The upright of a router's gantry carries a belt drive and a junction box on its outside. They need a cover that also takes the end of a cable chain. 120 a year; wood dust; hands come near.

Datum: outer face of the upright plate, middle of its width, height of the rail.
- Plate: 246 mm wide, 20 mm thick, lower edge at -157. M5 holes are tapped in both edges, 10 mm behind the outer face, at heights 10, 120 and 235.
- A cap, 246 mm wide, reaches 133 mm out and closes the top between 258 and 278.
- The drive reaches down to -157, and to -158.7 when its pinion is backed off from the rack.
- The chain brings 400 V to the junction box. The plate's M6 earth screw sits in the middle of its outer face, at height 60, and holds the plate's own earth wire.
- Cable chain, on the side facing the far end: flange 72 mm square, centred 90 mm out at height -108, four M5 screws on a 56 mm square, M40 gland in the middle. It pulls and hangs with about 50 N each.
- Stop button, on the opposite side: 22 mm, 75 mm out at height 160.

The cap already closes the top, so the cover is a box open at the top and toward the plate. One blank of 2 mm DC01 sheet, laser cut, gives the front with three flanges: two sides and a floor. It is then powder coated.

The cap sets the depth: the front lies against its edge, with its outer face at 135 mm. The chain's flange ends 126 mm out, on flat sheet, clear of the bend. The sides are 155 mm deep and lap the plate's edges, where six M5 screws hold them. The floor is 20 mm shallower and ends in line with the plate's outer face, but 3 mm below its lower edge. It lies at -162, just below the drive: its upper side, at -160, clears the drive's lowest point by 1.3 mm. The gap under the plate and the open slits at the floor's two corners are 3 mm at most with the floor at 90° to the front: too narrow for a finger, but fine dust gets in.

The chain's four screws spread its load over a 56 mm square of the side, around the 40.5 mm gland hole. The stop button gets a 22.5 mm hole.

The cover is metal and 400 V runs inside it, and screws through powder are no sure path to earth. So an M6 x 10 weld stud stands inside the front, 30 mm from its middle toward the stop button and level with it, at height 160. It is kept free of powder. A 4 mm² earth wire, 350 mm long, joins it to the plate: long enough to connect with the cover held 150 mm off, when its ends are 300 mm apart, and tied to the stop button's lead so that it can't hang into the belt. The plate's earth screw already holds one wire, so this one gets its own M6 screw. The plate's designer is asked for its hole: tapped M6, 11 mm deep, with bare metal round it, 30 mm from the first toward the stop button.

The sides stand 247 mm apart inside. Plate and cap are 246 mm wide, and sides exactly that far apart would leave no room for the powder or for the folding tolerance; the screws draw them in.

The floor is a free flap: folded 1° too tight, it would rise 2.3 mm under the drive, which has only 1.3 mm when its pinion is backed off. So the angle between floor and front is 90 to 91°, never less; at 91° the gap under the plate is 5.3 mm, still too narrow for a finger.

The model, in CadQuery:

```python
"""Far cover.

The origin lies on the front's outer face, 135 mm out from the brief's datum: x runs toward the stop button's side, y up, z toward the plate.
The places of screws, button and chain are first worked out with y outward from 130 mm behind that datum and z up, then moved by COVER_PLACE.
"""

import math
import cadquery as cq

PAD_Y = 680
RAIL_Z = 802
TRUCK_Y = (40, 110)
UPRIGHT_W, UPRIGHT_T, UPRIGHT_Z = 246, 20, (-157, 258)
CAP_T = 20
COVER_T, COVER_OUT, COVER_BOTTOM = 2, 265, -162  # the floor is folded to 90 to 91 degrees, never less: the drive is close above it
COVER_W = UPRIGHT_W + 1 + 2 * COVER_T  # 1 of room beside plate and cap, for the powder and the folding tolerance
STUD_AT, STUD_M, STUD_L = (30, 160), 6, 10  # weld stud for the earth wire, inside the front; kept free of powder
UPRIGHT_Y = (TRUCK_Y[1], TRUCK_Y[1] + UPRIGHT_T)
CHAIN_H = 44
CHAIN_R = 125
CHAIN_HOLES = 56
X_CHAIN_Y = 900
X_TRAY_Z = 420
TRAY_FLOOR = COVER_T + CHAIN_H / 2
X_CHAIN_Z = X_TRAY_Z + TRAY_FLOOR + 2 * CHAIN_R
CLEARANCE = {3: 3.4, 4: 4.5, 5: 5.5, 6: 6.6, 8: 9, 10: 11}
BUTTON_HOLE = 22.5
GLAND_HOLE = 40.5

CAP_Z = (UPRIGHT_Z[1], UPRIGHT_Z[1] + CAP_T)
COVER_PLACE = cq.Plane(origin=(0, COVER_OUT, 0), xDir=(1, 0, 0), normal=(0, -1, 0))


def on_wall(y, z):
    """The cover's own (y, z) of a place on its side walls."""
    point = COVER_PLACE.toLocalCoords(cq.Vector(0, y, z))
    return point.y, point.z


cover_screws = [on_wall(sum(UPRIGHT_Y) / 2, z) for z in (10, 120, 235)]
STOP_BUTTON = on_wall(205, 160)
CHAIN_GLAND = on_wall(X_CHAIN_Y - PAD_Y, X_CHAIN_Z - RAIL_Z)

t = COVER_T
depth = COVER_OUT - UPRIGHT_Y[0]
floor_depth = depth - UPRIGHT_T
x1 = COVER_W / 2 - 2 * t
y0, y1 = COVER_BOTTOM + 2 * t, CAP_Z[1]

# front and side walls; bends have an inner radius of one thickness
sheet = (
    cq.Workplane("XY", origin=(0, y0, 0))
    .box(COVER_W, y1 - y0, depth, centered=(True, False, False))
    .edges("|Y and <Z")
    .fillet(2 * t)
    .faces("|Y or >Z")
    .shell(-t)
)

# the floor, open at its corners
c = math.sqrt(0.5)
floor = (
    cq.Workplane("YZ", origin=(-x1, 0, 0))
    .moveTo(y0, 0)
    .threePointArc((y0 - 2 * t * c, 2 * t * (1 - c)), (y0 - 2 * t, 2 * t))
    .lineTo(y0 - 2 * t, floor_depth)
    .lineTo(y0 - t, floor_depth)
    .lineTo(y0 - t, 2 * t)
    .threePointArc((y0 - t * c, 2 * t - t * c), (y0, t))
    .close()
    .extrude(2 * x1)
)
sheet = sheet.union(floor)

# holes for the cover's screws, through both side walls
screw_holes = (
    cq.Workplane("YZ")
    .pushPoints(cover_screws)
    .circle(CLEARANCE[5] / 2)
    .extrude(COVER_W / 2, both=True)
)
button_hole = (
    cq.Workplane("YZ", origin=(COVER_W / 2, 0, 0))
    .center(*STOP_BUTTON)
    .circle(BUTTON_HOLE / 2)
    .extrude(-t)
)
gland_holes = (
    cq.Workplane("YZ", origin=(-COVER_W / 2, 0, 0))
    .center(*CHAIN_GLAND)
    .circle(GLAND_HOLE / 2)
    .rarray(CHAIN_HOLES, CHAIN_HOLES, 2, 2)
    .circle(CLEARANCE[5] / 2)
    .extrude(t)
)
sheet = sheet.cut(screw_holes).cut(button_hole).cut(gland_holes)

# the earth stud
stud = cq.Workplane("XY", origin=(*STUD_AT, t)).circle(STUD_M / 2).extrude(STUD_L)

result = sheet.union(stud)
```
